An antenna mast has two upright poles. Each is held by a bracket that comes out of a slot in a robot's back, and this part joins the two, once above and once below every bracket. That is 48 a year.

Datum: the pole's axis; x toward the robot.
- Pole: 22 mm aluminium tube, 2 mm wall. Staff slide it up or down when setting up, then lock it with a hex key, without marking it.
- Bracket: 25 mm wide, ends at x = 30. M3 threads in its top and bottom at x = 38 and 53, y = ±7.
- Slot: 30 mm wide, in a shell whose outer face lies at x = 54.
- Load: if the mast jams, 150 N along one pole, shared by two parts.
- It stays in view.

The pole must slide, then hold at any height, so I use a split eye with a pinch screw; a set screw would dent the tube. It is milled from 6061, as the bore has to be round and true.

The bore is 22.15 mm, which slides when slack and needs little closing. The ring is 30 mm outside, so its wall of 3.9 mm can flex. A 2 mm slit runs through an ear on the far side, with an M3 screw 20 mm from the axis. At 1,000 N of screw force the grip is about 1,000 × 33 / 13 × 2 × 0.15 = 760 N, ten times the 75 N share.

The plate is 6 mm thick, which just takes the 5.5 mm screw head on its edge. A tongue as wide as the bracket, 25 mm, carries four M3 screws and leaves 2.5 mm a side in the slot. Bending at the bracket's end is 75 N × 30 mm over 150 mm³, or 15 MPa.

CAD program (build123d, mm):

```python
"""Eye plate. The origin is on the pole's axis, halfway up the plate; x points away from the robot, opposite to the brief's.
POLE_X, EYE_FRONT and the x of EYE_HOLES are measured from the robot's own origin."""

import math
from build123d import *

POLE_X = 305
POLE_D = 22
BRACKET_W = 25
EYE_T, EYE_R, EYE_FRONT, EYE_EAR, EYE_BLEND = 6, 15, 246, 11, 3.5
EYE_HOLES = [(x, y) for x in (252, 267) for y in (-7, 7)]
EAR_L, PINCH_X, SLIT, POLE_PLAY = 25, 20, 2, 0.15
LEAD_IN = 0.5
THREAD = {3: (0.5, 2.5, 3.4), 4: (0.7, 3.3, 4.5), 5: (0.8, 4.2, 5.5), 6: (1, 5, 6.6), 8: (1.25, 6.8, 9)}
UNDER = (Align.CENTER, Align.CENTER, Align.MAX)
CUT, SIDES = Mode.SUBTRACT, (-1, 1)
UP = (0, 0, 1)
DOWN = (0, 0, -1)
BACK = (1, 0, 0)
RIGHT = (0, 1, 0)
LEFT = (0, -1, 0)


def facing(point, way):
    """A place whose z axis points that way."""
    return Plane(point, x_dir=RIGHT if abs(way[0]) > 0.7 else None if tuple(way) not in (UP, DOWN, LEFT, RIGHT) else BACK, z_dir=way).location


def drilled(places, d, depth):
    with Locations(*places):
        Cylinder(d / 2, depth, align=UNDER, mode=CUT)


def lead_in(places, d):
    """A chamfer at the mouth of a bore."""
    with Locations(*places):
        Cone(d / 2 - LEAD_IN, d / 2 + LEAD_IN, 2 * LEAD_IN, align=UNDER, mode=CUT)


def split_eye(radius, tongue, front, ear, blend):
    """The outline of a ring round the pole, with a tongue toward the robot and an ear for the pinch screws."""
    with BuildSketch() as sketch:
        Circle(radius)
        Rectangle(front, tongue, align=(Align.MAX, Align.CENTER))
        Rectangle(EAR_L, ear, align=(Align.MIN, Align.CENTER))
        fillet([v for v in sketch.vertices() if abs(math.hypot(v.X, v.Y) - radius) < 0.01], blend)
    return sketch.sketch


def pinch(ear, height, levels, side):
    """Bores and slits the eye, and drills for M3 pinch screws that go in from that side."""
    Cylinder((POLE_D + POLE_PLAY) / 2, height, mode=CUT)
    lead_in([facing((0, 0, z * height / 2), (0, 0, z)) for z in SIDES], POLE_D + POLE_PLAY)
    Box(EAR_L, SLIT, height, align=(Align.MIN, Align.CENTER, Align.CENTER), mode=CUT)
    places = [facing((PINCH_X, side * ear / 2, z), (0, side, 0)) for z in levels]
    drilled(places, 3, ear)
    drilled(places, THREAD[3][2], ear / 2)


def eye_outline():
    return split_eye(EYE_R, BRACKET_W, POLE_X - EYE_FRONT, EYE_EAR, EYE_BLEND)


with BuildPart() as part:
    extrude(eye_outline(), EYE_T / 2, both=True)
    pinch(EYE_EAR, EYE_T, [0], -1)
    drilled([(x - POLE_X, y, EYE_T / 2) for x, y in EYE_HOLES], THREAD[3][2], EYE_T)

result = part.part
```
